Inside a compressor's oil tank a stainless pipe carries air from the top of the dome to a port in an upright wall. This part joins the pipe to that wall.

Sizes are from the port's centre: y sideways, z up.
- Pipe 42 mm outside, 2.5 wall, square to the wall, to be welded in. It then turns up, 75 mm out, and rises 236 mm.
- Two welded gussets, 5 mm thick, stand on this part at 21 to 26 mm on either side, from z -57 to 22.
- M10 cap screws (heads 16 mm) at (-38, -10), (38, -10) and (48, -50).
- A flat gasket lies behind it.
- Rotor pulses shake the pipe at 187 to 260 Hz; its first natural frequency must be above 300 Hz.
- Oil mist at 110 °C; almost no pressure difference.
- 3,000 a year.

Stiffness decides this piece, not strength. The pipe is a tall lever on a small base, and a thin foot would bend like a spring. The plate is 8 mm thick and reaches down to z = -62, so the gussets stand on it over their whole length and the low third screw holds its lower end to the wall. With the gussets I expect 350 Hz or more, still to be tested.

It is 304 like the pipe, so the weld joins equal metals. Everything lies in one outline, so it is laser cut, with no machining. The pipe's hole is 42.2 mm, a close fit for welding. The screw holes are 11 mm. Around the outermost one about 5.5 mm of metal remains, and the corners are rounded by 10 mm. The screw heads beside the gussets clear them by 4 mm.

The part in CadQuery (millimetres):

```python
"""Take off foot."""

import cadquery as cq

M10_CLEAR = 11
PIPE_D = 42
WELD_GAP = 0.2
FOOT_R = 27
FOOT_EAR_R = 10
TAKE_OFF_FOOT, TAKE_OFF_FOOT_T = [(-32, -62), (62, -62), (49, -4), (22, FOOT_R), (-22, FOOT_R), (-49, -4), (-49, -18)], 8
TAKE_OFF_EARS = [(-38, -10), (38, -10), (48, -50)]


foot = (
    cq.Workplane("YZ")
    .polyline(TAKE_OFF_FOOT)
    .close()
    .extrude(TAKE_OFF_FOOT_T)
    .edges("|X")
    .fillet(FOOT_EAR_R)
    .faces(">X")
    .workplane(origin=(0, 0, 0))
    .hole(PIPE_D + WELD_GAP)
    .pushPoints(TAKE_OFF_EARS)
    .hole(M10_CLEAR)
)

result = foot
```
